- Sits against the inside of a thin switch cover. It holds a spring post at its distance from the shaft's bush, so that the cover doesn't carry the spring, and it stops the crank.
- Datum: shaft axis and the cover's inner face.
- Bush: 20 mm diameter, with a nut behind the plate.
- Post: 8 mm spigot, 88 from the shaft. The spring pushes it away from the shaft with 230 to 355 N, 17.6 behind the cover.
- Crank: 3 mm plate, 21 to 24 behind the cover. The flanks of its notch need a stop 22 wide, centred 32 from the shaft and 90° anticlockwise from the post, seen from behind.
- The crank snaps against that stop at each end of its swing, driven by the spring as it extends 6.4 mm.
- Room: the spring's washers pass 5.6 behind the cover.
- One per unit, 2,000 a year.

The spring pushes on the post well behind the cover, so the plate is bent as well as stretched. With 3 mm sheet the lever is 16.1 mm and the moment 355 x 16.1 = 5.7 N m. Beside the post hole 17.5 mm of width remains, which gives 218 MPa without any help from the cover. In 2 mm sheet it would be about 500, beyond the yield of S355. Three millimetres also passes under the spring's washers.

The plate tapers from about 37 mm wide at the bush to about 26 at the post, with holes of 20.3 and 8.1 mm.

The crank's stop is a tab folded from the same sheet, so its position relative to bush and post comes from one laser cut and one bend. It reaches 25 mm behind the cover, 1 mm past the crank. The crank can arrive with (355 + 230)/2 x 6.4 mm = 1.9 J. It strikes the tab's edges, where the full 22 mm width resists bending.

Zinc plating protects it.

CAD program (build123d, mm):

```python
"""Tie plate. Carries the main spring's force from the post back to the bush; its tab stops the crank both ways."""

from build123d import *

PLATE = 3
DEPTH = 165  # duct face to cover
BUSH_D = 20
CRANK_Y = 141
POST_R = 88
STOP_R = 32
STOP_W = 22
POST_SPIGOT = 8


def bent(points, t, r=None):
    """Section of sheet along a centre line; r lists the inside radii if they aren't t."""
    with BuildSketch() as section:
        with BuildLine():
            FilletPolyline(*points, radius=[each + t / 2 for each in r] if r else 1.5 * t)
        trace(line_width=t)
    return section.sketch


def outline(points, r=0):
    """A polygon with rounded corners."""
    with BuildSketch() as shape:
        Polygon(*points, align=None)
        if r:
            fillet(shape.vertices(), r)
    return shape.sketch


with BuildPart() as plate:
    with BuildSketch():
        add(outline([(-20, -20), (POST_R + 12, -12), (POST_R + 12, 12), (-20, 20)], 8))
    extrude(amount=PLATE)
    with BuildSketch(Plane.YZ):
        add(bent([(0, PLATE / 2), (STOP_R, PLATE / 2), (STOP_R, DEPTH - CRANK_Y + 1)], PLATE))
    extrude(amount=STOP_W / 2, both=True)
    Hole(BUSH_D / 2 + 0.15)
    with Locations((POST_R, 0)):
        Hole(POST_SPIGOT / 2 + 0.05)

result = plate.part
```
